Please design the lid over the reduction gear at the end of each quadcopter arm. It keeps fingers and grass out, and it holds down the motor holder, which carries 0.8 N of rotor lift.

Heights are from the holder's top face, positions from the rotor axis with x outward. The holder lies in a pod with walls of 13.3 mm radius round the rotor axis and 5.8 mm round the motor axis at x −10.5; the pod's rim is at +4. The gear is 18.1 mm across with its rim's top at 3.4. The pinion is 4.1 mm across and ends at 3.8. The propeller's neck, 8.1 mm across, comes down the axis to 5.7, and its blades sweep from 11.4 up; stay below 10. Two 1.7 mm tapping screws come up from below at (7.1, ±9.1) and stand 4.6 mm out of the holder.

The motor below needs cooling air from the propeller. 400,000 a year, used outdoors.

The lid follows the two circles of gear and pinion: 13.15 mm radius round the rotor and 5.5 round the motor, with the creases between them filled. That drops inside the pod's wall, and the skirt's rim presses on the holder all round.

It is an ABS moulding with 1 mm walls, 6.8 mm high. The ceiling, 1.2 mm thick, then clears the gear's rim by 2.2 mm and the pinion by 1.8.

Two bosses inside take the screws from below, so the top stays clean. They are 3.6 mm across; at 11.5 mm from the axis that leaves 0.6 mm to the gear's teeth, so they can't be much stouter. The pilots are 5.3 mm deep.

The middle hole is 9.2 mm, just over 0.5 mm clear of the propeller's neck. Round it lie four pairs of curved slots, which let the downwash through to the motor. Each slot is 1 mm wide, with a 1 mm bar between the two: a single 3 mm slot would stop a finger but let a grass stem through, and on the motor's side it would lie right over the meshing teeth. With the slots on radii of 7.75 and 9.75 mm, the bar covers the mesh, which lies 8.45 to 9.05 mm from the axis, so even a thin leaf on edge can't drop straight into it. At 50° of arc the slots stay 0.6 mm clear of the bosses and give 67 mm² of opening; four 3 mm slots of 38° would give 94.

CAD program (CadQuery, mm):

```python
"""Gear cover, drawn in its place on the arm: x runs outward from the arm's pivot and z up from the ground.
The rotor axis is at x = 46, and the holder's top face at z = 35.5."""

import math
import cadquery as cq

WALL = 1.2
FINE_DRAFT = math.tan(math.radians(0.6))  # ribs, bosses and bores
PILOT_D = 1.35
BOSS_D = 3.8
ARM_LENGTH = 46
ARM_Z1 = 35.5
POD_BLEND = 2
RIM_R = 0.6
POD_SCREW_R, POD_SCREW_ANGLE = 11.5, 52
COVER_R, COVER_LOBE_R, COVER_TOP, COVER_WALL, COVER_HOLE_D = 13.15, 5.5, 42.3, 1.0, 9.2
COVER_SLOT_RADII, COVER_SLOT_W, COVER_SLOT_ARC = (7.75, 9.75), 1, 50  # too narrow for grass stems; the bar between covers the mesh
MODULE = 0.3
PINION_TEETH = 11
GEAR_TEETH = 59
CENTRES = MODULE * (PINION_TEETH + GEAR_TEETH) / 2
MOTOR_X = ARM_LENGTH - CENTRES


def swung(points, angle, about=(0, 0)):
    c, s = math.cos(math.radians(angle)), math.sin(math.radians(angle))
    return [(about[0] + x * c - y * s, about[1] + x * s + y * c) for x, y in points]


def turned(at, *levels):
    """A round solid through (height, radius)."""
    outline = [(0, levels[0][0]), *[(r, z) for z, r in levels], (0, levels[-1][0])]
    return (
        cq.Workplane("XZ")
        .polyline(outline)
        .close()
        .revolve(360, (0, 0), (0, 1))
        .rotate((0, 0, 0), (0, 0, 1), 11)
        .translate((*at, 0))
    )


def peg(at, d, z0, z1):
    """A boss or core pin, d across at its tip z0, that widens toward its root z1."""
    return turned(at, (z0, d / 2), (z1, d / 2 + abs(z1 - z0) * FINE_DRAFT))


def pilot(at, mouth, depth):
    """The hole for a tapping screw, with its lead-in."""
    return turned(at, (mouth - 0.1, PILOT_D / 2 + 0.3), (mouth + 0.2, PILOT_D / 2), (mouth + depth, PILOT_D / 2))


ROTOR_AT, MOTOR_AT = (ARM_LENGTH, 0), (MOTOR_X, 0)
POD_SCREWS = [swung([(POD_SCREW_R, 0)], side * POD_SCREW_ANGLE, ROTOR_AT)[0] for side in (1, -1)]


def lobed(big, small, levels):
    """The outline round gear and pinion, through (height, inset)."""
    gear, pinion = [
        turned(at, *[(z, r - less) for z, less in levels]) for at, r in ((ROTOR_AT, big), (MOTOR_AT, small))
    ]
    return gear.union(pinion)


under = COVER_TOP - WALL

# the two round bodies as one, with the creases between them filled in
cover = (
    lobed(COVER_R, COVER_LOBE_R, [(ARM_Z1, 0), (COVER_TOP, 0.13)])
    .edges()
    .filter(lambda e: e.BoundingBox().zlen > 1 and e.Center().x < ARM_LENGTH - COVER_R / 2)
    .fillet(POD_BLEND)
)
cover = cover.faces(">Z").edges().fillet(RIM_R)
cover = cover.cut(lobed(COVER_R, COVER_LOBE_R, [(ARM_Z1, COVER_WALL), (under, COVER_WALL + 0.1)]))

# screw bosses, kept inside the outer wall
within = cq.Workplane("XY", origin=(*ROTOR_AT, 30)).circle(COVER_R - 0.3).extrude(15)
for at in POD_SCREWS:
    cover = cover.union(peg(at, BOSS_D - 0.2, ARM_Z1, COVER_TOP - 0.7).intersect(within))
for at in POD_SCREWS:
    cover = cover.cut(pilot(at, ARM_Z1, 5.3))

# rotor hole and the slots round it
openings = cq.Workplane("XY").workplane(offset=under).moveTo(*ROTOR_AT).circle(COVER_HOLE_D / 2)
for bearing in range(0, 360, 90):
    for radius in COVER_SLOT_RADII:
        inner, outer = (radius - COVER_SLOT_W / 2, 0), (radius + COVER_SLOT_W / 2, 0)
        start = swung([inner, (radius, -COVER_SLOT_W / 2), outer], bearing - COVER_SLOT_ARC / 2, ROTOR_AT)
        middle = swung([inner, outer], bearing, ROTOR_AT)
        end = swung([inner, (radius, COVER_SLOT_W / 2), outer], bearing + COVER_SLOT_ARC / 2, ROTOR_AT)
        openings = (
            openings.moveTo(*start[0])
            .threePointArc(middle[0], end[0])
            .threePointArc(end[1], end[2])
            .threePointArc(middle[1], start[2])
            .threePointArc(start[1], start[0])
            .close()
        )
cover = cover.cut(openings.extrude(WALL))

result = cover
```
